A robot's turret needs a pin that stops its swivel when the control fails. It hangs from a ductile iron boss, 162 mm from the swivel axis. Take the boss's lower face as datum: the boss is 48 by 50 mm and 61 mm deep above it, and we ream the hole to suit you.

Below, on the fixed base, a cast lug 23 mm wide passes. Its top is 35 mm under the datum, and the plinth that it stands on is 49 mm under. A polyurethane sleeve, 28 mm outside and 20 mm long, goes on the pin's tip; its bore is made to suit.

The drive can press the pin on the lug with 747 N m, again and again, without harm. A runaway arm brings about 520 J. That may spoil the pin but not snap it, and a fitter must be able to replace it. We need 1,200 a year.

Two loads decide this pin: it stays straight under the drive, and bends without breaking under a runaway.

The drive presses with 747 / 0.162 = 4.6 kN, about 40 mm below the boss. On a 20 mm pin that gives 32 × 4,600 × 40 / (π × 20³) = 234 MPa, far below the yield of tempered 42CrMo4.

In a runaway the root bends at about 20³ / 6 × 800 MPa = 1.07 kN m, so 520 J takes some 28 degrees. A hardened dowel could snap there; this steel is tough. The pin stands 46 mm free, 3 mm clear of the plinth, and even when bent it still catches the lug. This has to be proved by test.

It is a plain bar, 96 mm long, turned and ground. The 50 mm in the boss is 0.02 mm oversize for a press fit. A 2 mm chamfer at each end leads it into the boss and into the sleeve.

The hole is blind, so a bent pin has to come out from below. The fitter saws it off under the boss, drills and taps the stump M12, and draws it with a screw through a tube that stands on the boss. The fit presses with about 75 MPa and so grips with 75 × π × 20 × 50 × 0.12 = 28 kN. An M12 screw of class 12.9 bears 80 kN, which leaves enough for the retaining compound that goes in with the pin, once the boss is warmed to soften it.

The model, in CadQuery:

```python
"""Stop pin. z = 0 is its upper end, 50 mm above the boss's lower face, and z points down."""

import cadquery as cq

PRESS = 0.02
pin, sunk, proud = 20, 50, 46

d = pin + PRESS
length = sunk + proud

result = (
    cq.Workplane("XY")
    .circle(d / 2)
    .extrude(length)
    .edges("%CIRCLE")
    .chamfer(round(d / 10, 1))
)
```
